Here is the shaft for a stepper motor whose rotor has permanent magnets round it; the shaft must not short them. Stations run forward from the motor's rear face, and the mounting face is at 129 mm.

- Bearings, 17 mm bore, pressed on: 5 to 17 and 115 to 127 mm. A 1 mm shim lies on the inner side of each and needs a shoulder.
- Eight rotor cores, 20 mm bore, pressed on from the front: 20.5 to 108.5 mm. A key 5 wide, 3 high and 90 mm long lines them up, its top 11.7 mm from the axis.
- Motor's front cap: a 15 mm hole round the shaft, from 127.5 to 130.6 mm.
- User's hub: 14 mm bore with a 5 × 5 × 25 key, ending at 161 mm.

It carries 12 N m, 300 N sideways at 139 mm and 60 N endways. The rotor runs 0.1 mm from the stator, so run-out counts. We need 30,000 a year.

Stainless 303 is non-magnetic and machines well. The shaft is turned from bar and both keyways are milled. Journals, core seat and extension are then ground in one holding between centres, which keeps them true to one axis. Centre holes in both ends and reliefs 0.2 mm deep at the shoulders serve the grinding.

The journals are 17.005 mm and the core seat 20.02 mm, for press fits. A 22 mm collar stops the first core and backs the rear shim. At the front, the seat tapers to 19.6 mm over 3 mm to lead the cores on. The front journal ends 0.5 mm inside its bearing.

The keyed end is weakest: taken as a bar 11 mm across, it sees 46 MPa in torsion at 12 N m. The 13.6 mm neck behind it sees 24 MPa, and about 15 MPa in bending. The hub's key presses on its keyway with about 40 MPa.

The part in FreeCAD (millimetres):

```python
"""Shaft. Non-magnetic, so that it doesn't short the magnets. z is the station."""

import math
import FreeCAD as App
import Part
from FreeCAD import Vector

CAP_L, STACK_L = 17, 95
STACK_END = CAP_L + STACK_L
BODY_L = STACK_END + CAP_L
CORE_BORE = 20
ROTOR_AT = 20.5  # the collar ends and the first core starts here
BEARING_BORE = 17
BEARING_W = 12
SHIM_T = 1
REAR_BEARING_AT, FRONT_BEARING_AT = 5, 115
SHAFT_D, SHAFT_END = 14, BODY_L + 32
JOURNAL_D, SEAT_D = BEARING_BORE + 0.005, CORE_BORE + 0.02  # ground for press fits, the journals k5
COLLAR_D, COLLAR_AT = 22, REAR_BEARING_AT + BEARING_W + SHIM_T  # stops the first core
SEAT_TO, SEAT_LEAD, SEAT_NOSE = FRONT_BEARING_AT - SHIM_T, 3, 19.6  # a long taper leads the cores on
JOURNAL_END = FRONT_BEARING_AT + BEARING_W - 0.5  # ends inside the bearing, clear of the front cap
SHAFT_CHAMFER, CENTRE_D = 0.5, 4  # centre holes for grinding
NECK_W, NECK_DEPTH = 0.9, 0.2  # grinding reliefs
KEY_W = 5
KEY_L = 25
KEYWAY_DEPTH = 3
KEYWAY_W = KEY_W - 0.03  # P9, grips the key
KEY_FLOOR = SHAFT_D / 2 - KEYWAY_DEPTH
INDEX_AT = 23.5
INDEX_FLOOR = 8.7


def slope(degrees):
    return math.tan(math.radians(degrees))


def make_keyway(floor, start, end):
    r = KEYWAY_W / 2
    nose = Part.Arc(Vector(floor, -r, start + r), Vector(floor, 0, start), Vector(floor, r, start + r)).toShape()
    sides = Part.makePolygon([
        Vector(floor, r, start + r),
        Vector(floor, r, end + r),
        Vector(floor, -r, end + r),
        Vector(floor, -r, start + r),
    ])
    return Part.Face(Part.Wire([nose] + sides.Edges)).extrude(Vector(KEY_W, 0, 0))


centre_depth = CENTRE_D / 2 / slope(30)
journal_r, collar_r, seat_r, shaft_r = JOURNAL_D / 2, COLLAR_D / 2, SEAT_D / 2, SHAFT_D / 2

# half section as (radius, station)
profile = [
    (0, REAR_BEARING_AT + centre_depth),
    (CENTRE_D / 2, REAR_BEARING_AT),
    # rear journal
    (journal_r - SHAFT_CHAMFER, REAR_BEARING_AT),
    (journal_r, REAR_BEARING_AT + SHAFT_CHAMFER),
    (journal_r, COLLAR_AT - NECK_W),
    (journal_r - NECK_DEPTH, COLLAR_AT - NECK_W),
    (journal_r - NECK_DEPTH, COLLAR_AT),
    # collar
    (collar_r - SHAFT_CHAMFER, COLLAR_AT),
    (collar_r, COLLAR_AT + SHAFT_CHAMFER),
    (collar_r, ROTOR_AT),
    # core seat
    (seat_r - NECK_DEPTH, ROTOR_AT),
    (seat_r - NECK_DEPTH, ROTOR_AT + NECK_W),
    (seat_r, ROTOR_AT + NECK_W),
    (seat_r, SEAT_TO - SEAT_LEAD),
    (SEAT_NOSE / 2, SEAT_TO),
    # front journal
    (journal_r - NECK_DEPTH, SEAT_TO),
    (journal_r - NECK_DEPTH, SEAT_TO + NECK_W),
    (journal_r, SEAT_TO + NECK_W),
    (journal_r, JOURNAL_END - SHAFT_CHAMFER),
    (journal_r - SHAFT_CHAMFER, JOURNAL_END),
    # output end
    (shaft_r - NECK_DEPTH, JOURNAL_END),
    (shaft_r - NECK_DEPTH, JOURNAL_END + NECK_W),
    (shaft_r, JOURNAL_END + NECK_W),
    (shaft_r, SHAFT_END - SHAFT_CHAMFER),
    (shaft_r - SHAFT_CHAMFER, SHAFT_END),
    (CENTRE_D / 2, SHAFT_END),
    (0, SHAFT_END - centre_depth),
]
points = [Vector(r, 0, z) for r, z in profile]
shaft = Part.Face(Part.makePolygon(points + points[:1])).revolve(Vector(0, 0, 0), Vector(0, 0, 1), 360)

for floor, start, end in ((KEY_FLOOR, SHAFT_END - KEY_L, SHAFT_END), (INDEX_FLOOR, INDEX_AT, SEAT_TO)):  # both keyways are open to the front
    shaft = shaft.cut(make_keyway(floor, start, end))

result = shaft
Part.show(result)
```
